Children should see an animal when the robot looks at them. Its eyes are an ultrasonic module, and this part turns the module into a face.

Datum: the midpoint between the eyes, on the module's front. The eyes are metal cans, 16 mm in diameter and 12 long, 26 apart, though hand soldering shifts that by a few tenths. A crystal, 10 x 3.8 mm, stands 3.5 proud, centred 7.9 above the datum; its rim, 11.4 x 4.6, is 1 mm high. Four pin ends stand 1 mm proud, 8.5 below.

The head pans 90 degrees each way about an upright axis 16.6 mm behind the datum. Screw heads lie 31 mm below the datum, and a battery holder begins 32 mm behind the axis.

Pupils push the part on and pull it off by hand, without tools or glue, and it must not rattle loose. 3,000 a year, and no money for a mould.

Without a mould the face is laser-cut, here from 2.5 mm blue acrylic. A cat's head about 55 mm wide and high, with its chin 28.6 mm below the eyes, clears the screws by over 2 mm and the battery holder by 4.

A laser can't hold a push fit, so the eye holes are 16.4 mm, which also takes up some scatter in pitch. Each can lies against two small rests above. Below it a 0.5 mm slit frees a tongue 2 mm thick and about 10.4 long, whose nib is bent back by 0.15 mm. At 3 x 3000 x 1.67 / 10.4³ = 13 N/mm it presses with 2 N, at about 12 MPa, roughly a sixth of acrylic's strength. Pushing the face on takes about 3 N.

A slot lets the crystal through but not its rim, so the face stops there and on the pin ends, 1 mm off the board. Nose, mouth and whiskers are cut through.

The model, in CadQuery:

```python
"""Cat face. y points up and z forward; the origin is on the face's back, 1 mm in front of the datum."""

import math

import cadquery as cq

ACRYLIC = 2.5
EYE_PITCH = 26
EYE_D = 16
CRYSTAL = (10, 3.8, 3.5)
CRYSTAL_Z = 7.9
EAR_TIP = 0.6
EAR, CROWN, CROWN_FILLET, TEMPLE, CHEEK, JAW, JOWL, CHIN = (15, 26.6), (7.5, 13.8), 5, (24.4, 10.5), (27.6, -7), (23.5, -17.8), (26.6, -12.6), -28.6
WHISKERS, WHISKER_W, WHISKER_SLOPE = [(17.8, -12.8), (16.4, -18.5)], 2.4, 20
CAT_NOSE, CAT_NOSE_Z, CAT_STEM = (5.8, 3), -11.9, 2.2
EYE_PLAY = 0.4  # takes up the scatter of the soldered cans' pitch
TONGUE_T, TONGUE_ROOT, TONGUE_TIP, SLIT, NIB_D, NIB_GRIP, RESTS = 2, 205, 280, 0.5, 2, 0.15, (45, 135)
MOUTH_TIP, MOUTH_TOP, MOUTH_BOTTOM = (8.7, -17.2), (4, -18.3), (4.4, -20)


def polar(radius, angle):
    return radius * math.cos(math.radians(angle)), radius * math.sin(math.radians(angle))


def flip(point):
    return -point[0], point[1]


face = (
    cq.Workplane("XY")
    .moveTo(*flip(JAW))
    .threePointArc((0, CHIN), JAW)
    .threePointArc(JOWL, CHEEK)
    .threePointArc(TEMPLE, EAR)
    .lineTo(*CROWN)
    .lineTo(*flip(CROWN))
    .lineTo(*flip(EAR))
    .threePointArc(flip(TEMPLE), flip(CHEEK))
    .threePointArc(flip(JOWL), flip(JAW))
    .close()
    .extrude(ACRYLIC)
)
face = face.edges("|Z").edges(">>Y[-2]").fillet(CROWN_FILLET)
face = face.edges("|Z").edges(">Y").fillet(EAR_TIP)

nib_r = (EYE_D + NIB_D) / 2
nibs = (
    cq.Workplane("XY", origin=(EYE_PITCH / 2, 0, 0))
    .pushPoints([(0, NIB_GRIP - nib_r)] + [polar(nib_r, angle) for angle in RESTS])
    .circle(NIB_D / 2)
    .extrude(ACRYLIC)
)
eye = (
    cq.Workplane("XY", origin=(EYE_PITCH / 2, 0, 0))
    .circle((EYE_D + EYE_PLAY) / 2)  # takes the HC-SR04's can
    .extrude(ACRYLIC)
    .cut(nibs)
)

# the slit runs out from the eye at the tongue's tip, then round to its root
slit_r = (EYE_D + EYE_PLAY + SLIT) / 2 + TONGUE_T
inner, outer = slit_r - SLIT / 2, slit_r + SLIT / 2
root = TONGUE_ROOT - TONGUE_TIP
slit = (
    cq.Workplane("XY")
    .transformed(offset=(EYE_PITCH / 2, 0, 0), rotate=(0, 0, TONGUE_TIP))
    .moveTo(0, -SLIT / 2)
    .lineTo(math.sqrt(inner**2 - (SLIT / 2) ** 2), -SLIT / 2)
    .threePointArc(polar(inner, root / 2), polar(inner, root))
    .tangentArcPoint(polar(outer, root), relative=False)
    .threePointArc(polar(outer, root / 2), (outer, 0))
    .tangentArcPoint((slit_r, SLIT / 2), relative=False)
    .lineTo(0, SLIT / 2)
    .close()
    .extrude(ACRYLIC)
)

stem = (CAT_STEM / 2, MOUTH_TOP[1] + 0.3)
lower = (0, MOUTH_BOTTOM[1] + 0.8)
mouth = (
    cq.Workplane("XY")
    .moveTo(*lower)
    .lineTo(0, CAT_NOSE_Z)
    .lineTo(CAT_STEM / 2, CAT_NOSE_Z)
    .lineTo(*stem)
    .threePointArc(MOUTH_TOP, MOUTH_TIP)
    .threePointArc(MOUTH_BOTTOM, lower)
    .close()
    .extrude(ACRYLIC)
)

openings = eye.union(slit).union(mouth)
for x, y in WHISKERS:
    whisker = (
        cq.Workplane("XY")
        .transformed(offset=(x, y, 0), rotate=(0, 0, WHISKER_SLOPE))
        .center(10, 0)
        .slot2D(20 + WHISKER_W, WHISKER_W)
        .extrude(ACRYLIC)
    )
    openings = openings.union(whisker)

nose = cq.Workplane("XY").center(0, CAT_NOSE_Z).slot2D(*CAT_NOSE).extrude(ACRYLIC)
crystal = cq.Workplane("XY").center(0, CRYSTAL_Z).slot2D(CRYSTAL[0] + 0.4, CRYSTAL[1] + 0.4).extrude(ACRYLIC)

result = face.cut(openings).cut(openings.mirror("YZ")).cut(nose).cut(crystal)
```
